This ring guides and seals the rod of a small gripper cylinder where it leaves the chamber. It sits in a seat 15.6 mm across and 6.1 mm deep, under a 1 mm steel plate that ends level with the seat's mouth and has a 5.4 mm hole. The hardened rod is 4.96 mm across and moves 4.2 mm at up to 60 mm/s, with grease from assembly only. Air below presses the ring against the plate with 103 N at 6 bar and 154 N at proof test, and a piston boss 8 mm across strikes its underside with 92 N at the end of each opening stroke. Both leak paths, round the rod and round the outside, take O-rings with a 1.5 mm cord. We need 1,500 a year.

Acetal suits all three jobs: it slides on a hardened rod with little grease, takes the piston's blow quietly and turns quickly. The boss bears on about 30 mm², so 92 N gives 3 MPa.

The ring is 5 mm long, which with the 1 mm plate leaves 0.1 mm of the seat's depth, so the part above always seats. The bore is 5.03 mm, 0.07 mm over the rod.

The rod's O-ring lies in a step at the top, 7.4 mm across and 2 mm deep, which the steel plate closes. An open step is easier to turn than a groove inside a 5 mm bore, and the ring drops in from above. That leaves 3 mm of bore to guide the rod.

The outer O-ring has a groove 13.2 mm across and 2 mm wide. Both cords are squeezed by about 20%. Outside, bore and both seal seats are turned in one chucking, so they are concentric.

CAD program (OpenSCAD, mm):

```openscad
// Grip gland.

$fn = 96;

EDGE = 0.3;
GROOVE = [1.2, 2];  // depth and width of an O-ring's groove, for a 1.5 cord
GLAND_PLAY = 0.08;
GRIP_ROD_D = 5;
GRIP_GLAND_D = 15.6;
GRIP_GLAND_L = 5;
GRIP_GLAND_GROOVE_Z = 1.5;
GRIP_GLAND_BORE = 5.03;

// Revolves a half section of (diameter, z) points about z.
module turned(points) {
    rotate_extrude()
        polygon([for (p = points) [p[0] / 2, p[1]]]);
}

function groove(outer, inner, z, width) =
    [[outer, z], [inner, z], [inner, z + width], [outer, z + width]];

d = GRIP_GLAND_D - GLAND_PLAY;
depth = GROOVE[0];
width = GROOVE[1];
groove_d = GRIP_GLAND_D - 2 * depth;
seat = GRIP_ROD_D + 2 * depth;

turned(concat(
    [[GRIP_GLAND_BORE, 0], [d - 2 * EDGE, 0], [d, EDGE]],
    groove(d, groove_d, GRIP_GLAND_GROOVE_Z, width),
    [
        [d, GRIP_GLAND_L],
        [seat + 2 * EDGE, GRIP_GLAND_L],
        [seat, GRIP_GLAND_L - EDGE],
        [seat, GRIP_GLAND_L - width],
        [GRIP_GLAND_BORE, GRIP_GLAND_L - width]
    ]
));
```
